Two of these flank an arm's elbow block and tie it to a pair of parallel lift links. Take the elbow's upright axis and the block's underside as datums. The links' pins, 30 mm across, lie 112 mm behind the axis at heights of 87 and 192 mm, and turn in hubs of 76 mm. The block takes four M10 screws, each in a 13 mm shear sleeve, at ±42 mm fore and aft and at heights of 19 and 96. On the outside of one plate a cable clip needs two M5 screws, 26 mm apart, centred 55 mm behind the axis and 123 up, on a line that rises 10 degrees forward. A stop lug on the forearm sweeps past 2 mm below the block. Each plate also covers the end of the stop's polyurethane spring, 25 mm across, which lies in a 32 mm bore across the block, 52 mm behind the axis and 48 up, and pushes the plate outward with up to 3.3 kN. Each pin brings up to 17 kN along the links, shared by both plates; with the forearm out sideways, one plate takes 12 kN upright. Eighty a year, indoors.

The pins' spacing must match the head's or the links bind, so both pin holes are bored in one set-up in a laser-cut blank. S355, 12 mm thick, gives a pressure of 12 kN / (30 × 12) = 33 MPa at a pin.

The outline is rounded to 38 mm about each pin, the same as the hubs, and runs straight to the block. Its lower edge is level with the block's underside, so the stop lug keeps its 2 mm. The inner corner below the pins has a 20 mm radius, as the load turns there and a sharp corner would leave the spring's edge uncovered.

The four 13 mm holes take the shear sleeves, about 9 kN each in the worst case, and leave the screws to clamp and to hold the plate against the stop's spring. The lower rear screw gets the most of that, 3.3 kN × 94/84 × 48/77 = 2.3 kN, which is little for an M10. The clip's two M5 threads are in every plate, so one part serves both sides.

The model, in CadQuery:

```python
"""Elbow plate, lying flat: x runs forward from the elbow's axis, y up from the block's underside."""

import math
import cadquery as cq

SLEEVE_D = 13
PIN_GAP = 105
LINK_BEARING = (30, 62, 23.8, 2)
BOSS_D = 76
ELBOW_PIN = (-112, 87)  # the lower link's
BLOCK_HALF = 56
ELBOW_T = 12
ELBOW_SCREWS = [(x, z) for x in (-42, 42) for z in (19, 96)]
BRANCH_TIES, BRANCH_SLOPE = (-55, -15), (123, 10)  # cable clips on the outside of one plate: their places along x, the first screwed on and the second only stuck; the first one's height, and their line's rise in degrees
ANCHOR_SCREWS = (-13, 13)


def polar(r, angle):
    return r * math.cos(math.radians(angle)), r * math.sin(math.radians(angle))


(x, z), r = ELBOW_PIN, BOSS_D / 2
brow = polar(r, 60)
pins = [(x, z), (x, z + PIN_GAP)]
bosses = cq.Workplane("XY").pushPoints(pins).circle(r).extrude(ELBOW_T)

plate = (
    cq.Workplane("XY")
    .polyline([(-62, 0), (BLOCK_HALF, 0), (BLOCK_HALF, 138), (x + brow[0], z + PIN_GAP + brow[1]), (x - r, z + PIN_GAP), (x - r, z), (x, z - r), (-62, z - r)])
    .close()
    .extrude(ELBOW_T)
    .edges("|Z").edges(cq.selectors.NearestToPointSelector((-62, z - r, ELBOW_T / 2))).fillet(20)
    .edges("|Z").edges("<Y").fillet(5)
    .union(bosses)
    .faces(">Z").workplane(origin=(0, 0, 0))
    .pushPoints(pins).hole(LINK_BEARING[0])
    .pushPoints(ELBOW_SCREWS).hole(SLEEVE_D)
    .pushPoints([(BRANCH_TIES[0] + a, BRANCH_SLOPE[0] + b) for a, b in (polar(s, BRANCH_SLOPE[1]) for s in ANCHOR_SCREWS)]).hole(5)  # for the cable clip; both plates are alike
)

result = plate
```
